An upright single-acting ram lifts a truck's fork carriage. This part is its pressure tube.

Needs:
- 40 kN of thrust at no more than 120 bar; the relief valve opens at 180 bar
- at least 210 mm/s from 51 l/min of oil
- room for at most 90 mm outside diameter

Neighbours, made to suit the tube's diameters:
- a base plug welded to the lower end
- a collar welded over the top 20 mm; the ends are 1,479.6 apart
- a ring welded round it below the collar, which lifting chains pull up with 20 kN
- a piston, 100 long, with a polyurethane seal that goes in from the top; the seal is 71.05 across when free and starts 7 above the piston's underside
- the piston's travel: lowered, its underside stands 72 above the tube's lower end, and it can sink 20 further when the chains are slack; at the top it stops against a gland in the collar
- a bleed valve with an M6 stem, which must reach the oil just under the lowered piston

Mineral oil, -5 to 45 °C outside. One per truck, 300 a year.

Thrust and speed bracket the bore. 40 kN at 120 bar needs 3,333 mm², a bore of 65.1. 210 mm/s from 51 l/min allows 4,048 mm², or 71.8. Honed tube of 69.85 bore fits between: 104 bar and 222 mm/s.

With 82.55 outside, the wall is 6.35. At 180 bar the hoop stress at the bore is 18 x (41.3² + 34.9²) / (41.3² - 34.9²) = 109 MPa, under a third of S355's yield. The chains' pull adds 20,000 / 1,520 = 13 MPa along the tube. At the top of the stroke the piston pulls on the collar as well: at 180 bar the tube then carries at most 18 x 3,832 = 69 kN, chains included, or 45 MPa. That too is far below yield.

Honed cylinder tube comes with its running surface finished, so the part is sawn to 1,479.6. At the top the bore opens by 1 a side over the last 4 mm, to 71.85. This ground lead-in lets the seal enter without being cut. One of half the size would be 70.85 across at its mouth, and the free seal, at 71.05, would meet the sharp edge 0.1 a side proud. With the piston against the gland, its upper guide ring ends 6 below the tube's top, so it stays on the honed bore.

The M6 bleed hole goes through one wall at 50 from the lower end, 22 under the lowered piston. At 60 it would be too high: when the chains are slack and the piston sinks its last 20, the seal's lower edge comes down to 59, over a hole that would reach up to 63, and could be cut there. At 50 the hole's upper edge, at 53, stays 6 under the seal, and it still meets the oil right under the piston when that is all the way down, which is where the ram is bled. The outside is painted after welding.

CAD program (OpenSCAD, mm):

```openscad
// Free ram tube.

$fn = 96;

T10 = 9.53;
T25 = 25.4;
T38 = 38.1;
FREE_LIFT = 2655;
BELLY = 62;
DECK_TOP = BELLY + T25;
OUTER_Z = DECK_TOP + T25;
MIDDLE_Z = OUTER_Z + T10 + T25;
INNER_Z = MIDDLE_Z + T10 + T38;
FREE_TUBE = 82.55;
FREE_BORE = 69.85;
FREE_COLLAR_Z = 1720;
BASE_H = 65;
SOCKET = 20;
COLLAR_H = 70;
GLAND_IN = 30;
PISTON_H = 100;
LEAD_IN = 1;  // a side, so that the mouth is wider than the free seal
LEAD_L = 4;

FREE_PISTON_TOP = FREE_COLLAR_Z + COLLAR_H - GLAND_IN - FREE_LIFT / 2;
FREE_BLEED = FREE_PISTON_TOP - PISTON_H - 22 - INNER_Z;  // stays under the seal when slack chains let the piston sink 20 further
tube = FREE_TUBE;
inside = FREE_BORE;
length = FREE_COLLAR_Z + SOCKET - INNER_Z - BASE_H;
bleed = FREE_BLEED;

difference() {
    rotate_extrude()
        polygon([
            [inside / 2, 0],
            [tube / 2, 0],
            [tube / 2, length],
            [inside / 2 + LEAD_IN, length],
            [inside / 2, length - LEAD_L]
        ]);
    translate([0, 0, bleed - BASE_H])
        rotate([0, 90, 0])
            cylinder(d = 6, h = tube);
}
```
